This open-topped tray holds a drone's two stacked pouch cells, each 31 x 65 x 7.6 mm, with long edges rounded to 1.6 mm, and free to swell by a tenth, in a pack that owners slide in by hand and must not fit upside down; it must not feed a fire, and 60,000 are needed a year. From the bay's front stop, centreline and the rails' level seats: the rails' 45° faces start 15.3 mm out and rise 0.8 mm, side guides stand 34.2 mm apart, and the roof is 18.9 mm up, less a 1 mm lid. A tail cap starts 69.9 mm back, 40.4 mm wide inside, with screws 15.4 mm out and 21.1 mm up, catches moving beyond 18 mm out and, below, a 9.2 mm notch for a USB-C receptacle that starts 72.7 mm back; a circuit board's front face lies at 71.9 mm, with screws 10.5 mm out and 13.3 mm up, a 17 x 3.4 mm connector passing forward 21.1 mm up, and leads from the cells.

Cells set the inside, the bay sets the outside, and little is left between them. I mould the tray in flame-retardant PC-ABS V0 with 0.9 mm walls. It is 16.8 mm high inside for 15.2 mm of cells, which leaves the tenth for swelling. Outside it is 33.8 mm wide, 0.2 mm clear of each guide.

The lower long edges are bevelled at 45°. They run in the rails and centre the pack, and the cells' rounded edges leave room for them. Upside down, the lid's square edges meet the rails' ends. The nose is bevelled too, to lead the pack in.

At the tail a 1 mm flange fits inside the cap. It has a large window for the cells' leads, cut-outs for the catches and the connector, two bosses for the board and two holes for the cap's screws. A tongue below fills the cap's notch. A slide in the mould forms this end. Inside the tray the flange's front face leans 0.5° toward the tail as it rises, which makes its upper corners up to 1.2 mm thick. If it leaned the other way, as it does outside the tray, they would hook the core by up to 0.13 mm.

The board's screws are blunt-ended, 1.4 x 3 mm. They go through a 0.8 mm board and end flush with the flange, with 2.2 mm of boss and flange to grip. The tips of pointed 4 mm screws would stand 1 mm out toward the cells, 2.4 mm away, and could pierce the upper one if a knock shifts it.

CAD program (CadQuery, mm):

```python
"""Battery case. The tray for the cells; its flange carries the board and is screwed and bonded into the cap.

Drawn in the drone's own frame: x to its left from the centreline, y toward the tail, z up.
The bay's front stop lies at y = -20.92, the rails' level seats at z = 30.65.
"""

import math
import cadquery as cq

WALL = 1.0
SEAM = 43
DECK_TOP = 30.5
BODY = [(-90, 25.4, 52.4, 3.8), (-81, 27.7, 53.8, 3.8), (-74, 28.8, 54.8, 3.8), (-62, 30.1, 56.5, 4), (-47, 31.2, 58.2, 4.5),
        (-32, 32, 59.5, 4.5), (-26, 31.2, 59.9, 4.4), (-21, 28.8, 60.2, 4.2), (-15, 25.6, 60.5, 4), (-10, 23.5, 60.7, 3.9),
        (-3, 22.4, 60.9, 3.8), (10, 22.4, 61, 3.8), (22, 22.4, 60.7, 3.8), (35, 22.4, 59.7, 3.8), (49, 22.4, 58, 3.8), (60, 21.8, 56.4, 3.8)]
PILOT_D = 1.15
CLEAR_D = 1.7
BOSS_D = 3.2
PACK_NOSE, PACK_MOUTH, PACK_HALF, PACK_BOTTOM, PACK_TOP = -21, 49, 16.9, 30.7, 49.4  # 16.8 high inside: the cells may swell by a tenth
PACK_WALL = 0.9
PACK_LID = 1
PACK_DRAFT = 0.5
PACK_KEY = 1.6
PACK_LEAD_IN = 1
CAP_SCREWS, CAP_PLAY, PACK_SILL = [(15.4, 51.8), (-15.4, 51.8)], 0.05, 33.4
CAP_END, CAP_RECESS = 58.6, 1.0
CATCH_Z = 41.3
CATCH_STOP = 20.2
CATCH_TRAVEL = 1.2
USB_OPENING = (9.2, 3.5)
PACK_BOARD_Y, PACK_BOARD, PACK_BOARD_SCREWS = 51, (27, 22), [(10.5, 44), (-10.5, 44)]
THIN_BOARD = 0.8
DECK_BOARD_Z = 52.8
PLUG = (17, 4.5, 2.05)
CAP_INSIDE = CAP_END - CAP_RECESS - WALL
PACK_FLOOR = PACK_BOTTOM + PACK_WALL
PACK_RIM = PACK_TOP - PACK_LID
PACK_FOOT = PACK_HALF - (PACK_RIM - PACK_BOTTOM) * math.tan(math.radians(PACK_DRAFT)) - PACK_KEY  # half width of the pack's flat underside


def blend(rows, s):
    """The row at s, on smooth curves through rows that never overshoot them."""
    rates = [[(v - u) / (b[0] - a[0]) for u, v in zip(a[1:], b[1:])] for a, b in zip(rows, rows[1:])]
    slopes = [rates[0], *([2 * p * q / (p + q) if p * q > 0 else 0 for p, q in zip(a, b)] for a, b in zip(rates, rates[1:])), rates[-1]]
    k = max(min(sum(r[0] <= s for r in rows) - 1, len(rows) - 2), 0)
    h = rows[k + 1][0] - rows[k][0]
    t = (s - rows[k][0]) / h
    return [(1 + 2 * t) * (1 - t) ** 2 * a + t * (1 - t) ** 2 * h * p + t * t * (3 - 2 * t) * b + t * t * (t - 1) * h * q
            for a, b, p, q in zip(rows[k][1:], rows[k + 1][1:], slopes[k], slopes[k + 1])]


def spread(a, b, count):
    return [a + (b - a) * k / (count - 1) for k in range(count)]


def lean(height, degrees):
    return height * math.tan(math.radians(degrees))


def whole(half):
    """A symmetric outline from its +x half."""
    return [*half, *((-x, *rest) for x, *rest in reversed(half) if x)]


def grown(points, by):
    """A polygon with each side moved outward."""
    turn = math.copysign(1, sum(a[0] * b[1] - b[0] * a[1] for a, b in zip(points, points[1:] + points[:1])))
    out = []
    for a, b, c in zip(points[-1:] + points[:-1], points, points[1:] + points[:1]):
        m, n = (cq.Vector(q[1] - p[1], p[0] - q[0], 0).normalized() * turn for p, q in ((a, b), (b, c)))
        shift = (m + n) * (by / (1 + m.dot(n)))
        out.append((b[0] + shift.x, b[1] + shift.y))
    return out


def level(points, z):
    return cq.Wire.makePolygon([cq.Vector(x, y, z) for x, y in points], close=True)


def prism(points, z0, z1, draft):
    """A polygon raised from z0 to z1; it narrows toward z1 by the draft."""
    end = grown(points, -lean(abs(z1 - z0), draft))
    return cq.Workplane(obj=cq.Solid.makeLoft([level(points, z0), level(end, z1)], True))


def brick(x0, x1, y0, y1, z0, z1):
    return cq.Workplane("XY", origin=(x0, y0, z0)).box(x1 - x0, y1 - y0, z1 - z0, centered=False)


def across(points, x0, x1):
    """A profile in y and z, drawn out along x."""
    return cq.Workplane("YZ", origin=(x0, 0, 0)).polyline(points).close().extrude(x1 - x0)


def along(points, y0, y1):
    """A profile in x and z, drawn out along y."""
    return cq.Workplane("XZ", origin=(0, y0, 0)).polyline(points).close().extrude(y0 - y1)


def rods(spots, y0, y1, d):
    """Round bosses or holes of diameter d along y, at spots in x and z."""
    return cq.Workplane("XZ", origin=(0, y0, 0)).pushPoints(spots).circle(d / 2).extrude(y0 - y1)


def curve(points):
    return cq.Edge.makeSpline(points, parameters=list(range(len(points))))


def half_width(y, inset):
    slope = blend(BODY, y + 0.5)[0] - blend(BODY, y - 0.5)[0]
    return blend(BODY, y)[0] - inset * math.hypot(1, slope)


def arch(y, inset=0.0, count=21):
    """Points of the upper skin across y, from a little under the seam on the left to the same on the right."""
    a, (_, crown, n), foot = half_width(y, inset), blend(BODY, y), SEAM - 2
    fine = []
    for t in spread(0, math.pi, 601):
        z = foot + (crown - inset - foot) * round(math.sin(t), 12) ** (2 / n)
        fine.append(cq.Vector((a - lean(z - SEAM, 1.5)) * math.copysign(abs(round(math.cos(t), 12)) ** (2 / n), math.cos(t)), y, z))
    run = [0]
    for p, q in zip(fine, fine[1:]):
        run.append(run[-1] + (q - p).Length)
    points = []
    for s in spread(0, run[-1], count):
        k = min(sum(r <= s for r in run), len(run) - 1)
        points.append(fine[k - 1] + (fine[k] - fine[k - 1]) * ((s - run[k - 1]) / (run[k] - run[k - 1])))
    return points


def tail_section(y, inset=0.0):
    """The outline of the battery's cap across y."""
    top = arch(y, inset, count=15)
    a, low = top[0].x, DECK_TOP + 0.2 + inset + 0.06 * (y - PACK_MOUTH)
    left = [top[0], cq.Vector(a - 0.1, y, low + 3.5), cq.Vector(a - 2, y, low), cq.Vector(a - 8.5, y, low)]
    right = [cq.Vector(-p.x, p.y, p.z) for p in left]
    return cq.Wire.assembleEdges([curve(top), cq.Edge.makeBezier(right), cq.Edge.makeLine(right[-1], left[-1]), cq.Edge.makeBezier(left[::-1])])


def tail_plug(inset, y0, y1):
    return cq.Workplane(obj=cq.Solid.makeLoft([tail_section(y0, inset), tail_section(y1, inset)], True))


def pack_plan(inset=0.0):
    """The pack's outline at its rim; the nose's corners lead it into the bay."""
    return grown(whole([(PACK_HALF - PACK_LEAD_IN, PACK_NOSE), (PACK_HALF, PACK_NOSE + PACK_LEAD_IN), (PACK_HALF, PACK_MOUTH + 8)]), -inset)


def tray_plug(inset=0.0):
    """All that the tray's floor and walls enclose; it runs on behind the pack's mouth."""
    bevels = along(grown(whole([(PACK_FOOT, PACK_BOTTOM), (PACK_FOOT + 22, PACK_BOTTOM + 22)]), -inset), PACK_NOSE - 1, PACK_MOUTH + 9)
    nose = across(grown([(PACK_NOSE + PACK_LEAD_IN, PACK_BOTTOM), (70, PACK_BOTTOM), (70, PACK_BOTTOM + 22), (PACK_NOSE + PACK_LEAD_IN - 22, PACK_BOTTOM + 22)], -inset), -20, 20)
    return prism(pack_plan(inset), PACK_RIM, PACK_BOTTOM - 1, PACK_DRAFT).intersect(bevels).intersect(nose)


FLANGE_FRONT = PACK_MOUTH - lean(PACK_RIM - PACK_BOTTOM, PACK_DRAFT)  # at the tray's rim


def flange_inside():
    """What the flange gains inside the tray, where its front face leans toward the tail as it rises, so that the core lifts out."""
    low, reach = PACK_SILL - 0.5, PACK_HALF - PACK_WALL / 2  # it runs on into the sill and the walls
    return across([(FLANGE_FRONT - lean(PACK_RIM - low, PACK_DRAFT), low), (FLANGE_FRONT, PACK_RIM), (PACK_MOUTH + 0.5, PACK_RIM), (PACK_MOUTH + 0.5, low)], -reach, reach)


def behind_flange():
    """What lies behind the front face of the tray's flange outside the tray, which is drafted both ways from the rim."""
    front = FLANGE_FRONT
    return across([(front + lean(30, PACK_DRAFT), PACK_RIM - 30), (front, PACK_RIM), (front + lean(30, PACK_DRAFT), PACK_RIM + 30), (80, PACK_RIM + 30), (80, PACK_RIM - 30)], -40, 40)


CATCH_BACK = CATCH_STOP - 0.9
HOOK_Z = (CATCH_Z - 2.6, CATCH_Z + 2.6)
SOCKET = (PLUG[0], 3.4)
SOCKET_Z = DECK_BOARD_Z - PLUG[2] / 2

back, (ear_x, ear_z), inside = PACK_MOUTH + WALL, PACK_BOARD_SCREWS[0], PACK_HALF - PACK_WALL - 0.2
window = whole([(inside - 1, PACK_SILL), (inside, PACK_SILL + 1), (inside, ear_z - BOSS_D / 2 - 0.2), (ear_x - BOSS_D / 2 - 0.2, ear_z - BOSS_D / 2 - 0.2), (ear_x - BOSS_D / 2 - 0.2, PACK_RIM)])
tongue, cap_room = USB_OPENING[0] / 2 - CAP_PLAY, tail_plug(WALL + CAP_PLAY, PACK_MOUTH - 1, CAP_INSIDE)
catch = brick(CATCH_STOP - 0.05, 30, 45, 55, CATCH_Z - 8.2, CATCH_Z + 10.2).union(
    brick(CATCH_BACK - CATCH_TRAVEL - 0.1, 30, 45, 55, HOOK_Z[0] - 0.1, HOOK_Z[1] + 0.1))
flange = (
    brick(-30, 30, PACK_MOUTH - 1, back, 20, 70)
    .union(brick(-PACK_BOARD[0] / 2, PACK_BOARD[0] / 2, back, PACK_BOARD_Y, 20, PACK_SILL))
    .intersect(cap_room.intersect(behind_flange()))
    .union(flange_inside())
    .cut(along(window, PACK_MOUTH - 2, back + 2))
    .cut(catch)
    .cut(catch.mirror("YZ"))
    .cut(brick(-SOCKET[0] / 2 - 0.1, SOCKET[0] / 2 + 0.1, 45, 55, SOCKET_Z - SOCKET[1] / 2 - 0.1, SOCKET_Z + SOCKET[1] / 2 + 0.1))
)

end = PACK_BOARD_Y + THIN_BOARD - 0.1  # the tongue fills the cap's notch ahead of the receptacle
case = (
    tray_plug()
    .cut(tray_plug(PACK_WALL).cut(brick(-20, 20, PACK_MOUTH - PACK_WALL, 60, 20, PACK_SILL)))
    .cut(brick(-20, 20, PACK_MOUTH, 60, 20, 60))
    .union(flange)
    .union(rods(PACK_BOARD_SCREWS, back - 0.3, PACK_BOARD_Y, BOSS_D))  # for blunt 1.4 x 3 screws, which end flush with the flange
    .union(across([(PACK_MOUTH, PACK_BOTTOM), (end, PACK_BOTTOM + 0.15), (end, PACK_FLOOR + 0.5), (PACK_MOUTH, PACK_FLOOR + 0.5)], -tongue, tongue))
    .cut(rods(PACK_BOARD_SCREWS, 47, 53, PILOT_D))
    .cut(rods(CAP_SCREWS, 47, 53, CLEAR_D))
)

result = case
```
